This is the fixed part of a small aeroplane's horizontal tail. Datum: the elevator's hinge line and the centreline.

- Elevator: 38 mm chord, full span, taped along the rear edge. Together they need at least 0.055 m², within 500 mm of span.
- Boom: 15.9 mm tube from ahead, ending 81 mm ahead of the hinge, its bottom level with the tailplane's underside. A printed saddle joins them from above.
- Saddle bolts: M3 in 6 mm spacers, at 117, 96 and 50 mm ahead, 16 mm each side.
- Servos: cases 12.2 x 22.8 mm (long side spanwise) pass through, 30 mm ahead and 20 mm each side. Their screw ends reach 1 mm into the top face, up to 34 mm off centre.
- Servo plugs, 10.5 x 5 mm, pass through 71 mm ahead and 37 mm each side.
- A 4 x 1 mm carbon strip is available as a spar; glass cloth covers the surface.
- Load: 15 N down at 25 m/s. Mass counts double this far aft. Three a year.

A flat sheet is enough for a tail that works both ways. I rout it from 5 mm foam of 150 kg/m³, about 33 g, and round the leading edges from both sides.

The span is 436 mm. The leading edge sweeps back, so the chord falls from 140 to 74 mm, and with the elevator the area is 0.063 m². The taper brings each half's load in to about 101 mm from the centre.

Foam cannot carry the bending, so a groove 4 mm deep, 57 mm ahead of the hinge, takes the carbon strip on edge. With 7.5 N a side and 85 mm to the bolts, the strip sees about 240 MPa even if it works alone. It runs unbroken behind the slot for the boom.

Bolt holes are 6.2 mm for the spacers, so bolt tension does not crush the foam. A shallow groove clears the servo screws.

The model, in OpenSCAD:

```openscad
// Tailplane.

$fn = 96;

eps = 0.01;

GLUE = 0.1;  // bond line, each side
PORT = -1;
STARBOARD = 1;
SIDES = [PORT, STARBOARD];
HINGE_GAP = 1.5;
SERVO_L = 22.8;
SERVO_W = 12.2;
SERVO_HOLES = 27.8;
LEAD_NOTCH = [1.6, 5];
BOOM_D = 15.875;
TAIL_T = 5;
EDGE_R = 2;
ELEVATOR_X = 1193;
TAIL_HALF = 218;
TAIL_ROOT_X = 1052;
TAIL_TIP_X = 1118;
TAIL_SLOT_END = 1130;
TAIL_BOLTS = [for (x = [1076, 1097], side = SIDES) [x, side * 16]];
SPAR_BOLTS = [for (i = [0, 1]) [1143, TAIL_BOLTS[i][1]]];
TAIL_SPAR_X = 1136;
TAIL_SPAR = [1, 426, 4];
SPACER_D = 6;  // takes a bolt's squeeze through the foam
SERVO_NUT_GROOVE = [5.5, 1.5];  // width and depth in the tailplane
TAIL_SERVO = [1163, 20];
// the servos' leads climb through the tailplane to sockets on the saddle
TAIL_PLUG = [1122, 22];
TAIL_LEAD_Y = 37;
TAIL_LEAD_SLOT = [12, 6.5];

module rounded_rectangle(size, radius) {
    offset(r = radius)
        square([size[0] - 2 * radius, size[1] - 2 * radius], center = true);
}

// A rounded rectangle between these lines.
module patch(x0, x1, y0, y1, radius) {
    translate([(x0 + x1) / 2, (y0 + y1) / 2])
        rounded_rectangle([abs(x1 - x0), abs(y1 - y0)], radius);
}

// A slot along y, with its end centres at -reach and reach.
module slot(reach, width) {
    hull()
        for (side = SIDES)
            translate([0, side * reach])
                circle(d = width);
}

// All that lies behind one leading edge, with that edge rounded.
module behind_leading_edge(side) {
    sweep = atan2(TAIL_TIP_X - TAIL_ROOT_X, TAIL_HALF);
    mirror([0, side == PORT ? 1 : 0, 0])
        translate([TAIL_ROOT_X - ELEVATOR_X, 0, 0])
            rotate([0, 0, -sweep])
                rotate([90, 0, 0])
                    linear_extrude(4 * TAIL_HALF, center = true)
                        offset(r = EDGE_R) offset(delta = -EDGE_R)
                            square([2 * TAIL_HALF, TAIL_T]);
}

module boom_slot() {
    patch(TAIL_ROOT_X - ELEVATOR_X - 10, TAIL_SLOT_END - ELEVATOR_X,
          -BOOM_D / 2 - GLUE, BOOM_D / 2 + GLUE, 3);
}

module tailplane_sheet() {
    length = ELEVATOR_X - TAIL_ROOT_X + 10;
    intersection() {
        translate([-HINGE_GAP / 2 - length, -TAIL_HALF, -1])
            cube([length, 2 * TAIL_HALF, TAIL_T + 2]);
        behind_leading_edge(PORT);
        behind_leading_edge(STARBOARD);
    }
}

// For the spacers, for each servo with the root of its lead, and for its plug.
module tailplane_openings() {
    for (p = concat(TAIL_BOLTS, SPAR_BOLTS))
        translate([p[0] - ELEVATOR_X, p[1]])
            circle(SPACER_D / 2 + GLUE);
    for (side = SIDES) {
        translate([TAIL_SERVO[0] - ELEVATOR_X, side * (TAIL_SERVO[1] + LEAD_NOTCH[0] / 2)])
            rounded_rectangle([SERVO_W + 1.4, SERVO_L + LEAD_NOTCH[0] + 1.4], 1.8);
        translate([TAIL_PLUG[0] - ELEVATOR_X, side * TAIL_LEAD_Y])
            rounded_rectangle(TAIL_LEAD_SLOT, 1.8);
    }
}

module servo_nut_groove() {
    translate([TAIL_SERVO[0] - ELEVATOR_X, 0])
        slot(TAIL_SERVO[1] + SERVO_HOLES / 2, SERVO_NUT_GROOVE[0]);
}

module spar_groove() {
    translate([TAIL_SPAR_X - ELEVATOR_X, 0])
        slot(TAIL_SPAR[1] / 2, TAIL_SPAR[0] + 2 * GLUE);
}

module tailplane() {
    difference() {
        tailplane_sheet();
        translate([0, 0, -eps])
            linear_extrude(TAIL_T + 2 * eps) {
                boom_slot();
                tailplane_openings();
            }
        translate([0, 0, TAIL_T - SERVO_NUT_GROOVE[1]])
            linear_extrude(SERVO_NUT_GROOVE[1] + eps)
                servo_nut_groove();
        translate([0, 0, TAIL_T - TAIL_SPAR[2]])
            linear_extrude(TAIL_SPAR[2] + eps)
                spar_groove();
    }
}

tailplane();
```
